The heel half of the palm of a mirror-faced hand, worn as a stage prop. It turns on the wrist hinge and carries the rest of the hand. Ten a year, dry use.

Datum: under the middle of the hinge pin, on the front face; X toward the little finger, Y toward the fingers. The pin lies 1.1 mm in front.

- Hinge leaf: 40 mm wide, 1 mm thick, reaching Y 12.5, flush with the front. Screws of 2.5 mm at X ±13, Y 7.5.
- A fixed plate's top lies 3.5 mm below the pin, from 2.1 to 17.1 mm behind it. The palm must lean back 35°.
- Far edge at Y 62, X −42 to 41: three 7 mm springs at X −22, 0, 22, 6.5 mm deep.
- Thumb edge from (−19.5, 3.5) to (−42, 62): two 6 mm springs square to it, 17 and 3 mm wristward of its middle, 5.5 mm deep.
- Each spring needs 6 mm bonded and 12 mm free.
- Back: 2.9 mm screws, 11.5 mm into the piece, at X −9 and 33.5, Y 40.2 and 50.2. Each pair holds a lug 1.5 mm thick, on which a rod from the wearer's hand pulls with 50 N, 6.5 mm behind the back and 16 mm fingerward of the pair's middle.
- A mirror covers the front.

Screws, glued springs and a flat mirror face all suit pine, routed from both sides and bored in a jig.

The lean decides the heel. A square heel 16 mm thick would touch the plate at 2·atan(3.5/17.1) = 23°. From 8 mm depth on, the heel is bevelled at 30°, which lets the palm lean 36.6°. The bevel limits the hinge screws to 10 mm. At the bottom of their pilots about 1.3 mm of wood is left beside the bevel.

At 16 mm thick, the 12 mm pilots from the back stop over 3 mm short of the mirror.

A recess 1 mm deep takes the hinge leaf, so the mirror lies flat over it. It ends at Y 13.5, 1 mm past the leaf.

Each spring seat is 18 mm deep. The last 6 mm is 0.2 mm wider than the spring, for epoxy. The outer 12 mm is 0.8 mm wider, so those coils stay free. A small lead-in opens each mouth.

CAD program (OpenSCAD, mm):

```openscad
// Lower palm.

$fn = 96;
eps = 0.01;

PLATE_Z = 28;  // the front plate's foot, above the hem of the glove
PLATE_H = 68.5;
HINGE_T = 1;
HINGE_KNUCKLE = 4.2;
HINGE_HOLE_X = 13;
HINGE_HOLE_Y = 7.5;
HINGE_HOLE = 3.3;
LEAF_SCREW_PILOT = 1.6;
LEAF_SCREW_LENGTH = 10;  // in the palm, where it ends short of the heel's bevel
WRIST_GAP = 3.5;  // from the hinge pin to the wood on either side
RECESS_W = 42;  // the palm's leaf is let in under the mirror
RECESS_L = 13.5;
RECESS_R = 3;
PALM_T = 16;
BEVEL_FROM = 8;  // from this depth on the heel is bevelled, so that the hand can lean back
BEVEL_ANGLE = 30;
FOLD_Y = 62;
FOLD_X = [-22, 0, 22];
FOLD_DEPTH = 6.5;
SEAM = [[-19.5, WRIST_GAP], [-42, FOLD_Y]];  // the slanted edge that carries the ball of the thumb
SEAM_SPRINGS = [-17, -3];  // from the middle of that edge
LOWER_PALM = [  // x, y, corner radius
    [SEAM[0].x, SEAM[0].y, 0],
    [36, WRIST_GAP, 3],
    [43.5, 34, 100],
    [41, FOLD_Y, 0],
    [SEAM[1].x, SEAM[1].y, 0]
];
SPRING_D = 6;
FOLD_SPRING_D = 7;
SPRING_DEPTH = 5.5;  // the springs' axes lie so far under the glue face
GLUE_PLAY = 0.2;  // a seat is so much wider than its spring over so much of its depth, for the epoxy
GLUED = 6;
RELIEF = 0.8;  // nearer its mouth a deep seat is so much wider than the spring, whose coils stay dry and free there
LEAD_IN = 0.3;  // at the mouth of each seat
LOWER_SEAT = 18;
WRIST_BEND = -22;
ROD_D = 3;  // the rods pull on the lugs
ROD_EYE_AT = ROD_D;
PALM_ROD_LEG = 30;  // level from its ear, then down to its lug in one even bend
PALM_ROD_BEND = 22;
PALM_ROD_R = 30;
LUG_T = 1.5;
LUG_PIVOT = 6.5;
LUG_REACH = 16;
LUG_SCREW_PILOT = 2;
LUG_SCREW_LENGTH = 13;
LUG_SCREW_X = 6;
LUG_SCREW_PITCH = 10;
STRAP_Y = 50;
HAND_T = 27;
BAR_PIVOT = 8;
BAR_X = 7;  // the bar on the wearer's palm, from whose two ears the rods lead to the lugs
BAR_SPAN = 44;
WEARER_WRIST = [96, PLATE_Z + 78];  // y, z
WEARER_BEND = -34;
HINGE_SINK = HINGE_HOLE + 0.1;  // the cone of a hinge screw passes its leaf

function turned(v, a) = [v.x * cos(a) - v.y * sin(a), v.x * sin(a) + v.y * cos(a)];
function ear_x(side) = BAR_X + side * BAR_SPAN / 2;

// The palm and the ears of its bar in side view, as [y, z]
PALM_TILT = 90 + WRIST_BEND;
WRIST = [-HINGE_KNUCKLE / 2, PLATE_Z + PLATE_H + WRIST_GAP];
PALM = WRIST + turned([0, HINGE_T - HINGE_KNUCKLE / 2], PALM_TILT);
EAR_EYE = WEARER_WRIST + turned([STRAP_Y, HAND_T / 2 + BAR_PIVOT], 90 + WEARER_BEND);
EAR = turned(EAR_EYE - PALM, -PALM_TILT);  // seen from the palm

PALM_ROD_CHORD = 2 * ((PALM_ROD_LEG - ROD_EYE_AT) * cos(PALM_ROD_BEND / 2)
                      + PALM_ROD_R * sin(PALM_ROD_BEND / 2));  // from eye to eye
LUG_EYE_Y = EAR[0] - sqrt(pow(PALM_ROD_CHORD, 2) - pow(EAR[1] + PALM_T + LUG_PIVOT, 2));

SEAM_WAY = SEAM[1] - SEAM[0];
SEAM_MIDDLE = SEAM[0] + SEAM_WAY / 2;
SEAM_ANGLE = atan2(SEAM_WAY.y, SEAM_WAY.x);

// The points of a corner p between its neighbours a and b, counterclockwise
function corner(a, p, b, r, steps = 24) =
    r == 0 ? [[p.x, p.y]] :
    let (from = atan2(p.y - a.y, p.x - a.x),
         to = atan2(b.y - p.y, b.x - p.x),
         t = r * tan((to - from) / 2),
         centre = [p.x, p.y] + turned([-t, r], from))
    [for (i = [0:steps])
        let (angle = from + (to - from) * i / steps)
        centre + r * [sin(angle), -cos(angle)]];

module outline(corners) {
    n = len(corners);
    polygon([for (i = [0:n - 1])
        each corner(corners[(i + n - 1) % n], corners[i], corners[(i + 1) % n], corners[i][2])]);
}

// A hole along +z that ends in the point of a 118 degree drill.
// depth: of the full diameter; mouth: its countersink
module drill(d, depth, mouth = 0) {
    r = d / 2;
    rotate_extrude()
        polygon([[0, -2], [r, -2], [r, depth], [0, depth + r / tan(59)]]);
    if (mouth > 0)
        translate([0, 0, -1.5])
            cylinder(r1 = mouth / 2 + 1.5, r2 = r / 2, h = (mouth - r) / 2 + 1.5);
}

// The bores of a spring's seat, which runs from the mouth toward -y
module seat(depth, d = SPRING_D, under = SPRING_DEPTH) {
    translate([0, 0, -under])
        rotate([90, 0, 0]) {
            drill(d + GLUE_PLAY, depth);
            drill(d + RELIEF, depth - GLUED, d + RELIEF + 2 * LEAD_IN);
        }
}

module recess() {
    translate([0, 0, -HINGE_T])
        linear_extrude(HINGE_T + eps)
            offset(r = RECESS_R)
                square([RECESS_W, 2 * (RECESS_L - RECESS_R)], center = true);
}

// The wedge that a bevel takes off the heel
module bevel() {
    run = PALM_T * tan(BEVEL_ANGLE);
    translate([0, WRIST_GAP, -BEVEL_FROM])
        rotate([90, 0, 90])
            linear_extrude(2 * FOLD_Y, center = true)
                polygon([[-run, PALM_T], [-run, -PALM_T], [run, -PALM_T]]);
}

module lower_palm_bores() {
    for (x = FOLD_X)
        translate([x, FOLD_Y, 0])
            seat(LOWER_SEAT, FOLD_SPRING_D, FOLD_DEPTH);

    translate([SEAM_MIDDLE.x, SEAM_MIDDLE.y, 0])
        rotate([0, 0, SEAM_ANGLE])
            for (x = SEAM_SPRINGS)
                translate([x, 0, 0])
                    seat(LOWER_SEAT);

    for (side = [-1, 1])
        translate([side * HINGE_HOLE_X, HINGE_HOLE_Y, -HINGE_T])
            rotate([180, 0, 0])
                drill(LEAF_SCREW_PILOT, LEAF_SCREW_LENGTH, HINGE_SINK);

    // the lugs' screws, in the palm's back
    for (side = [-1, 1], end = [-1, 1])
        translate([ear_x(side) - (side > 0 ? LUG_T : 0) + LUG_SCREW_X,
                   LUG_EYE_Y - LUG_REACH + end * LUG_SCREW_PITCH / 2,
                   -PALM_T])
            drill(LUG_SCREW_PILOT, LUG_SCREW_LENGTH - 1);
}

difference() {
    translate([0, 0, -PALM_T])
        linear_extrude(PALM_T)
            outline(LOWER_PALM);
    recess();
    bevel();
    lower_palm_bores();
}
```
